- Locates a microplate or tip box on the deck of a pipetting machine, so that 96 nozzles meet 96 tips.
- Labware footprint: 127.76 × 85.48, with corner radii that vary by maker. It is set down by hand.
- The nozzles find a tip up to 1.25 off centre, all errors together.
- Deck, measured from the station's centre: 4 mm dowels at (±50, 0), 4 proud; M4 threads at (±40, ±17).
- Eight conical guide pins stand round the labware: body 5, shank 3.96 × 5.5.
- Room: 72 to the next station's fittings; the deck ends 55 behind and 61 in front.
- Load: 1 kN straight down while tips are seated.
- Wet lab use. Volume: 150 a year.

Position comes first, so the pocket is milled close to the footprint: 128.2 × 85.9, or about 0.2 of play a side. Corner to corner that is 0.3, which leaves about 0.95 of the nozzles' 1.25 for other errors. Circles of 3.3 radius relieve the corners, so that different plate radii drop in.

The plate is 6061, 140 × 104 × 8, with a pocket 3 deep. Its 5 mm floor lies flat on the deck and passes the 1 kN straight through. It also has room for countersunk M4 heads, which stay below the labware.

One dowel enters a round hole and the other a slot along the line between them. The slot stops rotation without asking for an exact dowel distance.

The guide pins' holes, 4 × 6, are placed so that the pins stand 0.25 outside the pocket: they steer the labware to the pocket but don't grip it. Labware that leans on the pins overlaps the pocket's edge by 0.25: on a sharp rim it can stay up, 3 too high on one side, and a tip box then tilts its tips out of the nozzles' reach. So the rim has a chamfer of 0.4 × 45° along all four sides, which the labware slides down. It still leaves 0.35 of the 0.75 wall between pocket and pin holes at the top. Anodising protects against spills.

The model, in build123d:

```python
"""Nest."""

from build123d import *

UP = (0, 0, 1)
DOWN = (0, 0, -1)
BACK = (0, 1, 0)
RIGHT = (1, 0, 0)
STANDING, HANGING = (Align.CENTER, Align.CENTER, Align.MIN), (Align.CENTER, Align.CENTER, Align.MAX)


def grid(pitch_u, pitch_v, columns=2, rows=2, about=(0, 0)):
    return [(about[0] + (i - (columns - 1) / 2) * pitch_u, about[1] + (j - (rows - 1) / 2) * pitch_v) for i in range(columns) for j in range(rows)]


CLEARANCE = {2.5: 2.9, 3: 3.4, 4: 4.5, 5: 5.5, 6: 6.6, 8: 9}
LEAD_IN = 0.4
SLOT_PLAY, SLOT_TRAVEL = 0.02, 2  # across and along the slot of a second dowel
NEST_L, NEST_W, NEST_T, NEST_DEPTH, NEST_POCKET = 140, 104, 8, 3, (128.2, 85.9)
NEST_RELIEF_R, NEST_RELIEF_IN = 3.3, 1.7  # the corners take plates of any ANSI/SLAS 1 radius
NEST_RIM = 0.4  # chamfer along the pocket's sides: labware that leans on the pins stands 0.25 outside them
NEST_SCREWS, NEST_DOWELS = grid(80, 34), grid(100, 0, 2, 1)
PIN_D = 5
PIN_HOLE = 4
PIN_SHANK_L = 5.5
CONE_PINS = grid(108, NEST_POCKET[1] + PIN_D + 0.5) + grid(NEST_POCKET[0] + PIN_D + 0.5, 59)


def on(spots, level, facing=UP):
    """Places on a face, their z pointing out of it. Spots are (x, y) on a top or bottom, (x, z) on a front or back, (y, z) on a side."""
    axis = [abs(k) for k in facing].index(1)
    return [Plane((*spot[:axis], level, *spot[axis:]), x_dir=BACK if axis == 0 else RIGHT, z_dir=facing).location for spot in spots]


def drilled(places, d, depth):
    with Locations(*places):
        Cylinder(d / 2, depth, align=HANGING, mode=Mode.SUBTRACT)


def coned(places, d, depth):
    with Locations(*places):
        Cone(d / 2 - depth, d / 2, depth, align=HANGING, mode=Mode.SUBTRACT)


def bored(places, d, depth):
    """A reamed or bored seat with its lead-in."""
    drilled(places, d, depth)
    coned(places, d + 2 * LEAD_IN, LEAD_IN)


def dowel_slot(places, d, depth, rotation=0):
    """For the second of two dowels, along the line through both: it keeps the piece from turning, whatever their distance."""
    for width, deep, taper in ((d + SLOT_PLAY, depth, 0), (d + SLOT_PLAY + 2 * LEAD_IN, LEAD_IN, 45)):
        with BuildSketch(*[Plane(place).reverse() for place in places]) as slot:
            SlotCenterToCenter(SLOT_TRAVEL, width, rotation=rotation)
        extrude(slot.sketch, deep, taper=taper, mode=Mode.SUBTRACT)


def countersunk(places, size, through):
    """For ISO 10642 heads."""
    drilled(places, CLEARANCE[size], through)
    coned(places, 2.24 * size, (2.24 * size - CLEARANCE[size]) / 2)


with BuildPart() as nest:
    Box(NEST_L, NEST_W, NEST_T, align=STANDING)
    chamfer(nest.edges().filter_by(Axis.Z), 3)
    with BuildSketch(Plane.XY.offset(NEST_T)):
        Rectangle(*NEST_POCKET)
        with Locations(*grid(*(side - 2 * NEST_RELIEF_IN for side in NEST_POCKET))):
            Circle(NEST_RELIEF_R)
    extrude(amount=-NEST_DEPTH, mode=Mode.SUBTRACT)
    with BuildSketch(Plane.XY.offset(NEST_T)):
        Rectangle(*[side + 2 * NEST_RIM for side in NEST_POCKET])
    extrude(amount=NEST_RIM, dir=DOWN, taper=45, mode=Mode.SUBTRACT)
    drilled(on(CONE_PINS, NEST_T), PIN_HOLE, PIN_SHANK_L + 0.5)
    countersunk(on(NEST_SCREWS, NEST_T - NEST_DEPTH), 4, NEST_T - NEST_DEPTH)
    bored(on(NEST_DOWELS[:1], 0, DOWN) + on(NEST_DOWELS[:1], NEST_T - NEST_DEPTH), 4, NEST_T - NEST_DEPTH)
    dowel_slot(on(NEST_DOWELS[1:], 0, DOWN), 4, NEST_T - NEST_DEPTH)

result = nest.part
```
